We need a flange that fixes a liquid handler's Y arm and Y motor to the X carriage. Datum: the Y screw's axis at the arm's rear end face, seen from the front.

The arm is a channel open to the right, 61 mm high, from x -27.5 to 8.5, with 8 mm walls. Its end has M4 threads at x -17 and 3.5, 26.5 mm above and below the axis. The carriage behind has M4 threads at x -36.5 and 27.5, ±25 mm high, and a bay 44 mm wide for the motor. Its ends, x -45.5 and 33, are travel stops that nothing may pass. The motor is 42.3 mm square: 22 mm pilot, M3 threads on a 31 mm square.

A sensor's lead leaves the arm's inside at x -9, about 18 mm up, and must get over the motor. The Y carriage stops against the flange's front, and a fixed cover passes 1.5 mm in front of it.

Piercing lifts with 44 N, 366 mm ahead. 400 a year.

Nothing may stand out of the front: the Y carriage stops there, and the cover passes 1.5 mm away. The screws for carriage and motor therefore go in from the front with sunk heads. The M4 heads need 4.2 mm of depth, and with 3.8 mm left beneath them the plate is 8 mm thick.

The arm's own screws come from behind, through plain 4.5 mm holes. Their heads lie above and below the motor, inside the carriage's bay. Piercing pulls the lower two with 44 x 366 / (2 x 53) = 152 N each.

I mill it from 6061, 78.5 x 61 mm, flush with the carriage's ends and the arm's top and bottom. A 22.1 mm hole centres the motor on the screw's axis.

The sensor's lead gets a slot 4.8 mm wide, from 14 mm above the axis up to the top edge. A closed hole at the sensor's height would lead straight into the motor, whose top is 21 mm up.

CAD program (FreeCAD, mm):

```python
"""Arm flange."""

import FreeCAD as App
import Part
from FreeCAD import Vector

FRONT, REAR = Vector(0, -1, 0), Vector(0, 1, 0)
CLEARANCE = {3: 3.4, 4: 4.5}
COUNTERBORE = {3: 6.2, 4: 7.8}
Y_MOTOR_PITCH = 31
PILOT = 22
ARM_H = 61
ARM_WALL = 8
FLANGE_LEFT = -45.5
FLANGE_RIGHT = 33
FLANGE_T = 8
LEAD_SLOT, LEAD_SLOT_L, LEAD_SLOT_W = -9, 16.5, 4.8


def square(a, b):
    return [(u, v) for u in (-a / 2, a / 2) for v in (-b / 2, b / 2)]


# thread, grip, way, points
SCREWS = {
    "Flange screw": (4, 3.8, FRONT, [Vector(x, FLANGE_T, z) for x in (FLANGE_LEFT + 9, FLANGE_RIGHT - 5.5) for z in (-25, 25)]),
    "Y motor screw": (3, 4, FRONT, [Vector(x, FLANGE_T, z) for x, z in square(Y_MOTOR_PITCH, Y_MOTOR_PITCH)]),
    "Arm screw": (4, FLANGE_T, REAR, [Vector(x, 0, s * (ARM_H - ARM_WALL) / 2) for x in (-17, 3.5) for s in (-1, 1)]),
}


def drill(way, points, d, depth):
    """Holes into a face that looks along way."""
    return [Part.makeCylinder(d / 2, depth, p, way * -1) for p in points]


def clear(name, sink=0):
    """Clearance holes, counterbored for the heads."""
    m, grip, way, points = SCREWS[name]
    holes = drill(way, [p + way * grip for p in points], CLEARANCE[m], grip)
    if sink:
        holes += drill(way, [p + way * (grip + sink) for p in points], COUNTERBORE[m], sink)
    return holes


flange = Part.makeBox(FLANGE_RIGHT - FLANGE_LEFT, FLANGE_T, ARM_H, Vector(FLANGE_LEFT, 0, -ARM_H / 2))
flange = flange.cut(drill(FRONT, [Vector(0, 0, 0)], PILOT + 0.1, FLANGE_T)[0])

# way out for the sensor's lead
left, right = LEAD_SLOT - LEAD_SLOT_W / 2, LEAD_SLOT + LEAD_SLOT_W / 2
bottom, top = ARM_H / 2 - LEAD_SLOT_L, ARM_H / 2 + LEAD_SLOT_L
shoulder = bottom + LEAD_SLOT_W / 2
slot = Part.Wire([
    Part.Arc(Vector(left, 0, shoulder), Vector(LEAD_SLOT, 0, bottom), Vector(right, 0, shoulder)).toShape(),
    Part.LineSegment(Vector(right, 0, shoulder), Vector(right, 0, top)).toShape(),
    Part.LineSegment(Vector(right, 0, top), Vector(left, 0, top)).toShape(),
    Part.LineSegment(Vector(left, 0, top), Vector(left, 0, shoulder)).toShape(),
])
flange = flange.cut(Part.Face(slot).extrude(Vector(0, FLANGE_T, 0)))

for hole in clear("Flange screw", 5) + clear("Y motor screw", 4) + clear("Arm screw"):
    flange = flange.cut(hole)

result = flange.removeSplitter()
Part.show(result)
```
